- Carries a thumb's push through the tail of a small drone to a switch on a circuit board.
- Datum: centre of the button's window on the tail's outer face; depths run inward, in mm.
- The window is 7.2 wide and 3.2 high. Ribs continue its four sides inward and end at a depth of about 4.2.
- The switch's plunger is on the window's axis, its tip at 5.7. It clicks after 0.2 and springs back.
- The board's edge is at 6.0. The board's top is 0.6 below the axis and its underside 1.6 below.
- The push must end on the switch, not on the board's edge.
- The button must not fall out.
- Indoor and dry outdoor use; 60,000 a year.

The switch needs only 0.2 mm, so the depths matter more than the outline. I mould the button in PC, parted behind its flange.

The cap is 6.9 x 2.9 mm at its outer end and runs in the window and ribs with about 0.1 mm a side. It stands 1 mm proud, with its edge rounded by 0.4 mm. The flange, 9.4 x 4.6 x 1.1 mm, is larger than the window and rests against the ends of the ribs, so the button is trapped.

The flange overlaps the board's edge in height and could strike it. A pip of 2.4 x 0.7 mm therefore stands 0.3 mm beyond the flange, on the axis and 0.25 mm higher than the board's top. It meets the plunger after 0.1 mm and clicks it after 0.3 mm. The flange is then still 0.4 mm from the board's edge, so the switch is the stop.

CAD program (build123d, mm):

```python
"""Power button. Power button in the tail; a pip behind its flange works the switch.
Origin: on the window's axis, on the flange's outer face, 4.2 inside the tail's outer face; y runs outward, z up."""

import math
from build123d import *

PIN_DRAFT = 0.6
TAIL_Y = 50.5
BUTTON = (7, 3)
BUTTON_Y = 46.3
BUTTON_FLANGE = 1.1
BUTTON_PIP, BUTTON_PIP_HIGH = (2.4, 0.7), 0.3  # behind the flange: it works the switch, and stays higher than the board and 0.1 short of its edge


def tan(angle):
    return math.tan(math.radians(angle))


def pad(x, y, wide, long, root, tip, corner=0.0, draft=PIN_DRAFT, on=Plane.XY):
    """A rib or pocket: wide x long at its tip, larger toward its root."""
    grow = abs(tip - root) * tan(draft)
    with BuildPart() as part:
        for level, more in ((root, grow), (tip, 0)):
            with BuildSketch(on.offset(level)), Locations((x, y)):
                if corner:
                    RectangleRounded(wide + 2 * more, long + 2 * more, corner + more)
                else:
                    Rectangle(wide + 2 * more, long + 2 * more)
        loft(ruled=True)
    return part.solid()


FACING_NOSE = Plane((0, 0, 0), x_dir=(1, 0, 0), z_dir=(0, -1, 0))  # sketch (x, z); offsets run forward

with BuildPart() as part:
    add(pad(0, 0, BUTTON[0] + 2.4, BUTTON[1] + 1.6, BUTTON_FLANGE, 0, 1, on=FACING_NOSE))
    add(pad(0, 0, *BUTTON_PIP, BUTTON_FLANGE, BUTTON_FLANGE + BUTTON_PIP_HIGH, draft=10, on=FACING_NOSE))
    add(pad(0, 0, BUTTON[0] - 0.08, BUTTON[1] - 0.08, 0, BUTTON_Y - TAIL_Y - 1, 1.2, 0.5, FACING_NOSE))
    fillet(part.edges().group_by(Axis.Y)[-1], 0.4)

result = part.part
```
